In a hobby servo's gear train, one compound gear turns loose on the output's 1 mm steel shaft and also passes a 30 N thumb push from the output down to the case. Taking its wheel's underside as zero, a fixed ring 2.5 to 3.6 mm in diameter supports it at -0.05 mm, and the output gear's 2.5 mm hub bears on it at 2.9 mm. Both mates are on one axis 4.3 mm away: a nylon pinion of 10 teeth, module 0.2, 2.4 mm over the tips, reaching up to 1.2 mm, and above it an acetal wheel of 20 teeth, module 0.3, 6.3 mm over the tips, from 1.25 to 2.55 mm. The reductions are 34:10 and 20:9, at a pressure angle of 22.5°. Walls stand 3.7 mm from the shaft. Stall puts 12 mN m on the gear; it is greased, and 200,000 are made a year.

Two jobs meet here, torque and thrust. The ratios give a 34-tooth wheel and a 9-tooth pinion. At stall the wheel carries 12 / 3.32 = 3.6 N; a 0.9 mm face brings that to 20 MPa over face width and module, which acetal can bear. The face also ends 0.35 mm below the next wheel, which overlaps it. Over its tips the wheel is 6.86 mm, so it clears the walls by 0.27 mm.

For the thrust, the pinion continues to 2.85 mm, as a column 0.05 mm short of the output's hub. The push goes down that column into the ring.

The gear is injection moulded in one piece, with three gates in the wheel's underside. They sit 2.35 mm from the axis, in recesses 0.9 mm wide, so their inner edges are at 1.9 mm and the ring ends at 1.8 mm. No gate stub can then run on the ring. The bore is 1.03 mm, for free running on the shaft.

CAD program (build123d, mm):

```python
"""Third gear."""

import math
from collections import namedtuple
from build123d import *

WALL = 0.5
RUNNING_FIT = 0.03
END_PLAY = 0.05
BORE_CHAMFER = 0.08
MOTOR_CENTRES, GEAR_CENTRES = 3.5, 4.3
Stage = namedtuple("Stage", "module centres pinion_teeth wheel_teeth pinion_shift pinion_d wheel_d")
STAGES = [Stage(0.15, MOTOR_CENTRES, 9, 38, 0.4, 1.74, 5.82),
          Stage(0.15, GEAR_CENTRES, 12, 46, 0.3, 2.16, 6.98),
          Stage(0.2, GEAR_CENTRES, 10, 34, 0.25, 2.4, 6.86),
          Stage(0.3, GEAR_CENTRES, 9, 20, 0.1, 3.32, 6.3),
          Stage(0.3, GEAR_CENTRES, 8, 21, 0.2, 3.12, 6.53)]
PRESSURE_ANGLE = 22.5
BACKLASH, PINION_ROOT_GAP, WHEEL_ROOT_GAP = 0.08, 0.23, 0.2  # in modules
TURRET_H = 7.1
DECK_TOP = -0.7
THRUST_H = 0.3
WHEEL_GAP = 0.35
WHEEL_FACES = [0.7, 0.55, 0.9, 1.3, 3.1]
SECOND_Z = DECK_TOP + THRUST_H + END_PLAY
THIRD_Z = SECOND_Z + WHEEL_FACES[1] + WHEEL_GAP
FOURTH_Z = THIRD_Z + WHEEL_FACES[2] + WHEEL_GAP
OUTPUT_Z = FOURTH_Z + WHEEL_FACES[3] + WHEEL_GAP
FIRST_Z = FOURTH_Z - WHEEL_GAP  # the first gear hangs pinion down
GEAR_LENGTHS = [FIRST_Z - SECOND_Z, FOURTH_Z - END_PLAY - SECOND_Z, OUTPUT_Z - END_PLAY - THIRD_Z, TURRET_H - WALL - END_PLAY - FOURTH_Z]
GATES = 3
GATE_RECESS_D = 0.9
GATE_RECESS_DEPTH = 0.12
THIRD_GATE_R = 2.35  # outside the thrust ring on which the third wheel runs
POT_SHAFT_D = 1.0
ON_BASE = (Align.CENTER, Align.CENTER, Align.MIN)


def polar(radius, degrees):
    return radius * math.cos(math.radians(degrees)), radius * math.sin(math.radians(degrees))


def involute(angle):
    return math.tan(angle) - angle


def gear_outline(module, teeth, shift, tip, root, first_tooth):
    """Involute spur teeth between two radii, with fully rounded roots; first_tooth is the direction of one of them, in degrees."""
    def slant(radius):
        return math.acos(min(base / radius, 1))

    def half_tooth(radius):
        at_pitch = (math.pi / 2 + 2 * shift * math.tan(pressure) - BACKLASH / 2) / teeth
        return math.degrees(at_pitch + involute(pressure) - involute(slant(radius)))

    def bottom(radius):
        """How deep an arc goes that touches both flanks of a gap at that radius."""
        half_gap = math.radians(step / 2 - half_tooth(radius))
        return radius * (math.cos(slant(radius)) - math.sin(half_gap)) / math.cos(half_gap + slant(radius))

    pressure, step = math.radians(PRESSURE_ANGLE), 360 / teeth
    base, foot = module * teeth / 2 * math.cos(pressure), root
    for _ in range(20):
        foot += root - bottom(foot)
    radii = [foot + (tip - foot) * (k / 8) ** 1.5 for k in range(9)]
    with BuildSketch() as outline:
        with BuildLine():
            for middle in (first_tooth + k * step for k in range(teeth)):
                rising = [polar(r, middle - half_tooth(r)) for r in radii]
                falling = [polar(r, middle + half_tooth(r)) for r in reversed(radii)]
                Spline(rising)
                ThreePointArc(rising[-1], polar(tip, middle), falling[0])
                Spline(falling)
                ThreePointArc(falling[-1], polar(root, middle + step / 2), polar(foot, middle + step - half_tooth(foot)))
        make_face()
    return outline.sketch


def pinion_outline(number, toward):
    """The pinion of a stage, with a tooth toward its wheel."""
    stage = STAGES[number]
    root = stage.centres - stage.wheel_d / 2 - PINION_ROOT_GAP * stage.module
    return gear_outline(stage.module, stage.pinion_teeth, stage.pinion_shift, stage.pinion_d / 2, root, toward)


def wheel_outline(number, toward):
    """The wheel of a stage, with a gap toward its pinion; its shift makes up the centre distance."""
    stage = STAGES[number]
    pressure, all_teeth = math.radians(PRESSURE_ANGLE), stage.pinion_teeth + stage.wheel_teeth
    working = math.acos(stage.module * all_teeth / 2 * math.cos(pressure) / stage.centres)
    shift = (involute(working) - involute(pressure)) * all_teeth / (2 * math.tan(pressure)) - stage.pinion_shift
    root = stage.centres - stage.pinion_d / 2 - WHEEL_ROOT_GAP * stage.module
    return gear_outline(stage.module, stage.wheel_teeth, shift, stage.wheel_d / 2, root, toward + 180 / stage.wheel_teeth)


stage = 2
shaft_d = POT_SHAFT_D
wheel_toward = 0
pinion_toward = 0
gate_r = THIRD_GATE_R

length = GEAR_LENGTHS[stage]
wheel, pinion = wheel_outline(stage, wheel_toward), pinion_outline(stage + 1, pinion_toward)
with BuildPart() as gear:
    extrude(wheel, amount=WHEEL_FACES[stage])
    extrude(pinion, amount=length)
    Hole((shaft_d + RUNNING_FIT) / 2)
    chamfer(gear.edges().filter_by(GeomType.CIRCLE).filter_by(lambda edge: edge.is_closed), BORE_CHAMFER / 2)
    with PolarLocations(gate_r, GATES):
        Cone(GATE_RECESS_D / 2, GATE_RECESS_D / 2 - GATE_RECESS_DEPTH, GATE_RECESS_DEPTH, align=ON_BASE, mode=Mode.SUBTRACT)

result = gear.part
```
